- Carries the two rubber buffers that end a wheel carrier's swing on a mobile robot, one facing up and one down.
- Datum: the buffers' common axis; y toward the carrier's arm.
- Arm: upright 8 mm steel plate, near face at y 28.5; it can be slotted, and this piece is welded to it.
- Lower buffer: 25 mm across, with an M6 stud 12 mm long.
- Upper buffer: stands on a 24 mm post threaded M6, which the lower buffer's stud must also hold.
- A fixed bracket has its upright face 32 mm ahead of the axis at rest. The carrier's full swing down brings this piece's front edge 4 mm nearer to it.
- Load: 1.1 kN up on the lower buffer; sill knocks to an estimated 1.5 kN.
- 1,000 a year, used indoors.

The buffers stand 28.5 mm out from the arm, so this piece is a short cantilever. A flat plate does it, laser cut from 6 mm S355 and welded on.

At the arm's face, 1.1 kN makes 31 N m. Across a width of 42 mm that is 124 MPa, and a 1.5 kN knock gives 170 MPa, less than half of yield. The width also keeps the front edge 11 mm clear of the fixed bracket at rest, and 7 mm at the end of the swing down.

One 6.6 mm hole serves both sides. The lower buffer's 12 mm stud passes 6 mm of plate and has 6 mm left for the post's thread, so the two clamp each other. A tab 20 mm long sets the plate in the arm's slot. It is 7 mm deep in an 8 mm arm, which leaves a recess for weld at the back. The outer corners are rounded to 8 mm.

The part in OpenSCAD (millimetres):

```openscad
// Buffer seat. The origin is on the axis of the buffers; +y points to the arm.

$fn = 96;

WINDOW_R = 8;
CLEAR_M6 = 6.6;  // ISO 273 medium
TRACK = 445;
ARM_Y = 186;
ARM_T = 8;
BUFFER_Y = TRACK / 2;
SEAT_W = 42;
SEAT_L = 50;
SEAT_T = 6;
SEAT_REACH = BUFFER_Y - ARM_Y - ARM_T;
SEAT_TAB = 20;
eps = 0.01;

module plan() {
    // Seat, rounded at the end away from the arm
    hull() {
        for (x = [-1, 1] * (SEAT_W / 2 - WINDOW_R))
            translate([x, SEAT_REACH - SEAT_L + WINDOW_R])
                circle(r = WINDOW_R);
        translate([-SEAT_W / 2, SEAT_REACH - 1])
            square([SEAT_W, 1]);
    }
    // Tab
    translate([-SEAT_TAB / 2, SEAT_REACH - eps])
        square([SEAT_TAB, ARM_T - 1 + eps]);
}

linear_extrude(height = SEAT_T)
    difference() {
        plan();
        circle(d = CLEAR_M6);
    }
```
